Seven leads run through a hollow robot shaft. Behind this part they roll in grease; ahead of it they must lie still and the room must stay clean.

- Shaft bore: 38 mm, at least 9 mm of it free behind the shaft's end. Nothing may stand out of the end.
- Bundle: two layers, 13.4 mm high and 8.2 mm across, of leads 4, 3.5, 3 and 2.5 mm thick in one layer and 4, 3 and 2.5 mm in the other. Its middle lies 2.55 mm to one side of the shaft's axis and 3 mm below it.
- The leads already carry plugs up to 14 × 10 mm when the part is fitted.
- It must hold by itself, with no screw or glue, and come out for service.
- It turns with the shaft and the leads, so nothing slides in it.
- Wanted: 500 a year.

Grease decides the material: NBR resists it. The shape is the same through its whole thickness, so it is laser cut from 8 mm sheet and needs no mould.

The disc is 38.6 mm across for a 38 mm bore. The 0.6 mm of squeeze holds it in place. At 8 mm thick it can sit 1 mm inside the shaft's end.

Each lead has its own round hole, in the bundle's two rows, set off centre where the bundle runs. One window the size of the bundle, 8.2 × 13.4 mm with 1.5 mm corners and a 0.6 mm slit to the rim, would not keep the grease back. The seven round leads fill 59 of its 108 mm². The squeeze takes 36 mm² off the disc, 10 of them from the slit, so over 20 mm² would stay open round the leads, and the thin ones would lie loose.

The plugs would not pass through the holes, so two knife cuts run from the rim, one through each row. They are made after the laser has cut the rest, since a laser would burn out a gap at each. The grommet is opened, put round the leads and pushed into the bore, which closes the cuts.

Each hole is 0.2 mm smaller than its lead. Two leads side by side then wedge the rubber apart by 0.4 mm, and the 0.6 mm of squeeze still shuts the cuts; holes 0.3 mm smaller would use all of it up. At least 2 mm of rubber stands between the holes. The leads spread by up to 2.7 mm for this, and the bore has room for it: the outermost lead stays over 6 mm from its wall.

The model, in FreeCAD, with the knife cuts drawn 0.1 mm wide:

```python
"""Harness grommet."""

import math

import FreeCAD as App
import Part
from FreeCAD import Vector

SHAFT_BORE = 38
SHAFT_BUNDLE, GROMMET_THICK, GROMMET_GRIP = (2.55, -3), 8, 0.6  # the bundle's middle (x across, y up from the shaft's axis)
LEAD_ROWS = (4, 3.5, 3, 2.5), (4, 3, 2.5)  # the leads' diameters from the top down, the longer row first
LEAD_GRIP, LEAD_WEB, KNIFE_CUT = 0.2, 2, 0.1  # off each lead's hole; rubber between holes; a cut has no width, but is drawn with this


def disc(radius, centre, start):
    """A round face whose edge starts at the angle start."""
    face = Part.Face(Part.Wire(Part.makeCircle(radius, centre)))
    return face.rotated(centre, Vector(0, 0, 1), start)


def grommet_flat(bore, middle, rows):
    """A hole for each lead, and a cut from the rim through each row, so that it goes round the leads after they are threaded."""
    sizes = [d - LEAD_GRIP for d in rows[0]]
    top, pitch = middle[1] + (sum(sizes) + LEAD_WEB * (len(sizes) - 1)) / 2, sizes[0] + LEAD_WEB
    heights = [top - sum(sizes[:n]) - n * LEAD_WEB - size / 2 for n, size in enumerate(sizes)]
    columns = (middle[0] - pitch / 2, middle[0] + pitch / 2)
    # every circle starts inside a knife cut, which leaves its arcs whole
    rim = (bore + GROMMET_GRIP) / 2
    flat = disc(rim, Vector(0, 0, 0), -math.degrees(math.acos(columns[0] / rim)))
    cutters = []
    for x, row in zip(columns, rows):
        for y, d in zip(heights, row):
            cutters.append(disc((d - LEAD_GRIP) / 2, Vector(x, y, 0), -90))
        cutters.append(Part.makePlane(KNIFE_CUT, bore, Vector(x - KNIFE_CUT / 2, heights[0] - bore, 0)))
    return flat.cut(cutters).Faces[0]


SHAFT_GROMMET = (SHAFT_BORE, SHAFT_BUNDLE, LEAD_ROWS)
outline = grommet_flat(*SHAFT_GROMMET)
thickness = GROMMET_THICK

result = outline.extrude(Vector(0, 0, thickness))
Part.show(result)
```
